- Insulates the crimped end of a ring lug and guides the wire into it. Sizes run from the centre of its front face, x towards the wire.
- Copper barrel: x = 0 to 7, outside 5.6 ±0.02 mm plus 0.01 mm of tin, tapering to 5.2 mm over the last 0.6 mm; bore 3.6 mm. It enters from the front. This part must stay on against 20 N and must not slide forward.
- Wire: strands up to 3.3 mm across, jacket up to 6.4 mm, pushed in from the rear. Live copper must end at least 6 mm inside the rear mouth.
- A hand tool crimps the barrel through this part.
- Room: up to x = 21; 13 mm wide; 5.3 mm below the axis.
- 600 V, -15 to 90 °C, UL 94 V-2, colour-coded for 4 to 6 mm².
- Yearly need: 5 million.

The part has to stretch, survive a crimp and stand 90 °C, so it is heat-stabilised PA6 in yellow, the code for this wire. It is injection moulded and conditioned in moist air before fitting.

The seat is 5.45 ±0.04 mm and has no draft, so it grips evenly up to the barrel's tapered end. The least interference is 0.10 mm, or about 0.06 mm after moisture, which should hold about 70 N when new. A ledge at x = 7 stops the barrel.

Behind the ledge, a 3.6 mm throat hides the barrel's edge from the strands, and a 30° funnel leads into it. The skirt's bore starts at 6.8 mm. The largest jacket stops in the funnel at x = 9.7, and the 17.7 mm length leaves 8.0 mm to the mouth.

The nose is 7.8 mm across and the skirt 9.0 mm, which shows where to crimp. Both taper away from the shoulder's crest, where the mould parts, and one core draws from each end.

The part in CadQuery (millimetres):

```python
"""Sleeve. Polyamide. Origin: the middle of the front face; the axis is x."""

from math import radians, tan
import cadquery as cq

LENGTH = 32.7
STRIP = 1.0
RING_D = 11.0
NECK_X = 7.5  # from the eye to the end of the flat
NECK_L = 2.0
BORE_D = 3.6  # DIN 46237, for a conductor of 4 to 6 mm2
BARREL_L = 7.0
NOSE_D = 7.8
NOSE_L = 8.1
SHOULDER_L = 0.5
SKIRT_D = 9.0
RIM_R = 0.3
LIP_R = 0.2  # leads the barrel in at the front and the wire at the rear
DRAFT = 0.5  # none in the barrel's seat
GRIP = 0.15  # interference on the barrel's diameter; moisture takes 0.04 of it
LAND = 0.3  # between the barrel's ledge and the funnel
FUNNEL = 30  # to the axis
JACKET_D = 6.8  # room for the wire's jacket
BARREL_X = NECK_X + NECK_L
BARREL_R = BORE_D / 2 + STRIP
SLEEVE_L = LENGTH - RING_D / 2 - BARREL_X

slope = tan(radians(DRAFT))
seat_r = BARREL_R - GRIP / 2
skirt_x = NOSE_L + SHOULDER_L
throat_r = BORE_D / 2  # hides the barrel's rear edge from the strands
funnel_x = BARREL_L + LAND + (JACKET_D / 2 - throat_r) / tan(radians(FUNNEL))
outside = [
    (0, NOSE_D / 2),
    (NOSE_L, NOSE_D / 2 + slope * NOSE_L),
    (skirt_x, SKIRT_D / 2),
    (SLEEVE_L, SKIRT_D / 2 - slope * (SLEEVE_L - skirt_x)),
]
inside = [
    (SLEEVE_L, JACKET_D / 2 + slope * (SLEEVE_L - funnel_x)),
    (funnel_x, JACKET_D / 2),
    (BARREL_L + LAND, throat_r),
    (BARREL_L, throat_r),
    (BARREL_L, seat_r),  # ledge that stops the barrel
    (0, seat_r),
]
sleeve = (
    cq.Workplane("XY")
    .polyline(outside + inside)
    .close()
    .revolve(360, (0, 0, 0), (1, 0, 0))
)
sleeve = (
    sleeve.edges("%CIRCLE")
    .filter(lambda e: e.radius() > JACKET_D / 2 + RIM_R)
    .fillet(RIM_R)
)
sleeve = sleeve.faces("<X").edges(cq.selectors.RadiusNthSelector(0)).fillet(LIP_R)
sleeve = sleeve.faces(">X").edges(cq.selectors.RadiusNthSelector(0)).fillet(LIP_R)

result = sleeve
```
